A fruit box rides beside a tracked vehicle, above the moving track, and needs something to stand on.

- Box: base 296 x 236 mm, 7 kg full, its long side roughly along the vehicle. Its middle is 194 mm out from the hull's flat side.
- It stands on four rubber pads, 2 mm thick, 40 mm along the vehicle and 90 mm across, centred 97 mm either side of the middle, and 120 and 214 mm out.
- The hull offers three M8 holes in a level row at 90 mm pitch. The pads' seat is 46 mm above that row.
- The track starts 31 mm out from the hull, and its top runs up to 10 mm above the row.
- Rough ground can multiply the weight by five.
- Rain and fallen leaves should not collect.
- Yearly need: two.

Five times 7 kg is 343 N, acting 194 mm out. The plate's own 1.6 kg adds 77 N, 124 mm out. A single angle of 4 mm S235 takes it: a 62 mm leg on the hull and a 250 mm long plate that reaches 263 mm out. At the bend the moment is about 343 × 185 + 77 × 115 = 72 N m, or 108 MPa; at the leg's row of holes it is 75 N m on a narrower section, or 127 MPa. No strut is needed, and the track keeps 32 mm of air under the plate.

A 113 x 140 window between the pads lets water through. The box covers it, only 2 mm above the plate, so leaves drop through it only while the box is off. Those that land on the strip between hull and box, about 75 mm wide, stay there: the shelf as drawn does not shed them, and they must be brushed off at each change of box. The window starts 100 mm out, where the moment has halved. The two strips beside it, 110 mm together, see (343 × 94 + 39 × 97) / 293 = 123 MPa, with the plate's own weight beyond that line. Its corners have a 20 mm radius.

The blank is laser-cut with its three 9 mm holes and bent once.

The model, in FreeCAD:

```python
"""Bin shelf. x runs out from the hull's side, y along it from the shelf's middle, and z up from the ground: the row of holes is at 404.

BIN_SHELF is in the vehicle's axes: its x runs along the vehicle, and its reach counts from the vehicle's middle.
"""

import math
import FreeCAD as App
import Part
from FreeCAD import Vector

HULL_HALF = 172
SHELF_T = 4
BIN_SHELF = dict(x=(-60, 190), reach=435, top=450, window=True, bolts=[(x, 404) for x in (-25, 65, 155)])
X = Vector(1, 0, 0)
CLEAR = {2.5: 2.9, 3: 3.4, 4: 4.5, 5: 5.5, 6: 6.6, 8: 9, 10: 11, 12: 13, 16: 17.5}


def bent(height, reach, top, t, radius, y):
    """The section of a bent sheet in x and z: up the hull's side, then out along the top. The radius is the inner one."""
    c = t + radius  # the bend's centre is this far in from both outer faces

    def bend(r):
        d = r * math.sqrt(0.5)
        return Vector(c - r, y, top - c), Vector(c - d, y, top - c + d), Vector(c, y, top - c + r)

    outer, inner = bend(radius + t), bend(radius)
    foot_out, foot_in = Vector(0, y, top - height), Vector(t, y, top - height)
    end_out, end_in = Vector(reach, y, top), Vector(reach, y, top - t)
    edges = [
        Part.LineSegment(foot_out, outer[0]).toShape(),
        Part.Arc(*outer).toShape(),
        Part.LineSegment(outer[2], end_out).toShape(),
        Part.LineSegment(end_out, end_in).toShape(),
        Part.LineSegment(end_in, inner[2]).toShape(),
        Part.Arc(*reversed(inner)).toShape(),
        Part.LineSegment(inner[0], foot_in).toShape(),
        Part.LineSegment(foot_in, foot_out).toShape(),
    ]
    return Part.Face(Part.Wire(edges))


shelf = BIN_SHELF

length, middle = shelf["x"][1] - shelf["x"][0], sum(shelf["x"]) / 2
reach, top = shelf["reach"] - HULL_HALF, shelf["top"]

plate = bent(62, reach, top, SHELF_T, SHELF_T + 1, -length / 2).extrude(Vector(0, length, 0))
for x, z in shelf["bolts"]:
    plate = plate.cut(Part.makeCylinder(CLEAR[8] / 2, SHELF_T, Vector(0, x - middle, z), X))
if shelf["window"]:
    width = length - 110
    window = Part.makeBox(reach - 50 - 100, width, SHELF_T, Vector(100, -width / 2, top - SHELF_T))
    upright = [e for e in window.Edges if abs(e.Length - SHELF_T) < 1e-6]
    plate = plate.cut(window.makeFillet(20, upright))

result = plate
Part.show(result)
```
